The mast of a small indoor robot is a 50 mm square aluminium tube with 2.5 mm walls. M8 bolts cross it and pull it against steel flanges. Tightened to 20 N m, they would squash the tube, so something inside must take the clamping force.

- Near wall: a 15.5 mm hole, through which the part is put in from outside.
- Far wall: a 9 mm hole for the bolt. The flange lies against that wall's outer face.
- Under the bolt's head lies a washer of 24 mm outside diameter and 8.4 mm bore.
- The washer must bear on the part without denting the near wall.
- Bolt preload is about 12.5 kN.
- Four are used per robot, with one robot built a year.

The part is a plain tube round the bolt, standing on the inside of the far wall and ending flush with the outside of the near one. That fixes its length: 50 - 2.5 = 47.5 mm. The washer then lands on the sleeve, and the bolt clamps only sleeve, far wall and flange.

The outside is 15 mm, which slips through the 15.5 mm hole. The bore is 8.5 mm, half a millimetre over the bolt.

The ends are the weakest place. Their edges are broken by only 0.3 mm, which leaves a ring of 14.4 by 9.1 mm, or 98 mm². 12.5 kN on that is 128 MPa, which 6061-T6 carries.

It is drilled and parted off 15 mm bar, then faced to length, because the length decides whether the washer bears on it. The 47.5 mm holds for a tube of exact size. An extruded one can be a few tenths of a millimetre over, and the sleeve would then end below the near wall and let the washer dent it. So each sleeve is parted off 1 mm long, tried in its hole in the mast, and faced until it stands between flush and 0.1 mm proud of the near wall.

The model, in OpenSCAD:

```openscad
// Crush sleeve.

$fn = 96;

MAST = 50;
ALU_WALL = 2.5;
EDGE_BREAK = 0.3;
SLEEVE_D = 15;
BORE = 8.5;

// A sleeve or spacer: its edges are only broken, so that its ends bear.
module ring(d, bore, length) {
    c = EDGE_BREAK;
    rotate_extrude()
        polygon([
            [d / 2 - c, 0], [d / 2, c],
            [d / 2, length - c], [d / 2 - c, length],
            [bore / 2 + c, length], [bore / 2, length - c],
            [bore / 2, c], [bore / 2 + c, 0]
        ]);
}

ring(SLEEVE_D, BORE, MAST - ALU_WALL);
```
